Along both sides of a tube laser's bed runs a guide rail that must be kept clear of dust and fingers while a carriage passes at 1.5 m/s. Cover it.

Take the bed beam's top outer edge as datum; "in" is toward the bed's middle.
- Carriage plate: its edge runs 39 mm in, and its top is 76.5 mm up.
- Carriage hood: its underside is 92 mm up, and its end walls come down 62 mm in. The cover must slip between plate and hood without touching.
- Beam: its long edges are rounded to 24 mm, and the datum is where its faces would meet. For each length of cover it has nine M6 threads at 430 mm pitch, centred on that length, 125 mm below the datum. A 2 mm skirt panel goes on over the cover with the same screws.
- Each side is 7,172 mm long, in two equal lengths.
- A hand leaning on it with 200 N must not push it on to the plate.
- Indoors, with cutting dust. 240 a year.

The gap between carriage plate and hood is 15.5 mm, and a 3 mm sheet fits it well: underside 3.5 mm above the plate, top 9 mm below the hood. So the cover is a plain angle of DC01, laser cut, bent once and powder coated. One shape serves both sides, turned end for end.

The top flange reaches 56 mm in from the beam's face, which hides the plate's edge by 17 mm and stays 6 mm short of the hood's walls. The upright lies flat on the beam and ends 23 mm below the screws.

For the leaning hand I assume that 200 mm of length shares the load. The upright stands free from 24 mm below the datum, where the beam's rounding starts. In 2 mm sheet the flange and the upright, which also bows a little between there and the screws, would give about 3.5 mm at the edge. That is all of the 3.5 mm there, so a hand could push the cover on to the moving plate. The sheet is therefore 3 mm thick, and the skirt panel sits 1 mm further out than it would over 2 mm. The give falls with the cube of the thickness, to 3.5 x (2/3)³ or about 1 mm, and is more midway between two screws or at the end of a length. This is still to be tested.

Each length is 3,585.4 mm, which leaves a 0.6 mm seam. The screw holes are slots, 3 mm longer than wide, because nine round holes over 3.4 m would rarely all line up.

The model, in FreeCAD:

```python
"""Rail cover, as it lies on one side of the bed.

x runs along the bed from the cover's middle, y across it from the bed's middle, and z up from the floor.
The brief's datum, the beam's top outer edge, is at y = -496, z = 608.
"""

import math

import FreeCAD as App
import Part
from FreeCAD import Vector

CLEAR = {3: 3.4, 4: 4.5, 5: 5.5, 6: 6.6, 8: 9, 10: 11, 12: 13.5, 16: 17.5}
SHEET = 3  # 2 would let a leaning hand push the flange on to the carriage plate
SHEET_SET = 3  # what the screw slots are longer than wide; the skirt panel covers them
BED_TOP = 608
BEAM, BEAM_Y = (150, 250, 12), 421
BEAM_Z = BED_TOP - BEAM[1] / 2
BED_OUT = BEAM_Y + BEAM[0] / 2
SKIRT_X = (388, 7560)
SKIRT_L = (SKIRT_X[1] - SKIRT_X[0]) / 2  # two lengths a side
SKIRT_SCREWS = [k * 430 for k in range(-4, 5)]
SEAM = 0.6
COVER_TOP, COVER_EDGE, COVER_LOW = 691, 440, 460


def folded(x, side, t=SHEET, r=SHEET):
    """The section of the sheet at x, bent with an inside radius r."""
    y, z = side + t + r, COVER_TOP - t - r  # the bend's centre
    c = math.sqrt(0.5)

    def line(a, b):
        return Part.LineSegment(Vector(x, *a), Vector(x, *b)).toShape()

    def bend(radius):
        return Part.Arc(
            Vector(x, y, z + radius),
            Vector(x, y - radius * c, z + radius * c),
            Vector(x, y - radius, z),
        ).toShape()

    return Part.Face(Part.Wire([
        line((-COVER_EDGE, COVER_TOP), (y, COVER_TOP)),
        bend(r + t),
        line((side, z), (side, COVER_LOW)),
        line((side, COVER_LOW), (side + t, COVER_LOW)),
        line((side + t, COVER_LOW), (side + t, z)),
        bend(r),
        line((y, COVER_TOP - t), (-COVER_EDGE, COVER_TOP - t)),
        line((-COVER_EDGE, COVER_TOP - t), (-COVER_EDGE, COVER_TOP)),
    ]))


def slots(points, d, length, span):
    """Slots through y that let a screw or pilot move by length along x."""
    low, high = span
    r, h = d / 2, length / 2
    cutters = []
    for x, z in points:
        a, b = Vector(x - h, low, z + r), Vector(x + h, low, z + r)
        c, e = Vector(x + h, low, z - r), Vector(x - h, low, z - r)
        wire = Part.Wire([
            Part.LineSegment(a, b).toShape(),
            Part.Arc(b, Vector(x + h + r, low, z), c).toShape(),
            Part.LineSegment(c, e).toShape(),
            Part.Arc(e, Vector(x - h - r, low, z), a).toShape(),
        ])
        cutters.append(Part.Face(wire).extrude(Vector(0, high - low, 0)))
    return cutters


def make_rail_cover():
    side = -BED_OUT - SHEET
    length = SKIRT_L - SEAM
    part = folded(-length / 2, side).extrude(Vector(length, 0, 0))
    # the cutters run 1 past each face of the sheet
    span = (side - 1, -BED_OUT + 1)
    return part.cut(slots([(x, BEAM_Z) for x in SKIRT_SCREWS], CLEAR[6], SHEET_SET, span))


result = make_rail_cover()
Part.show(result)
```
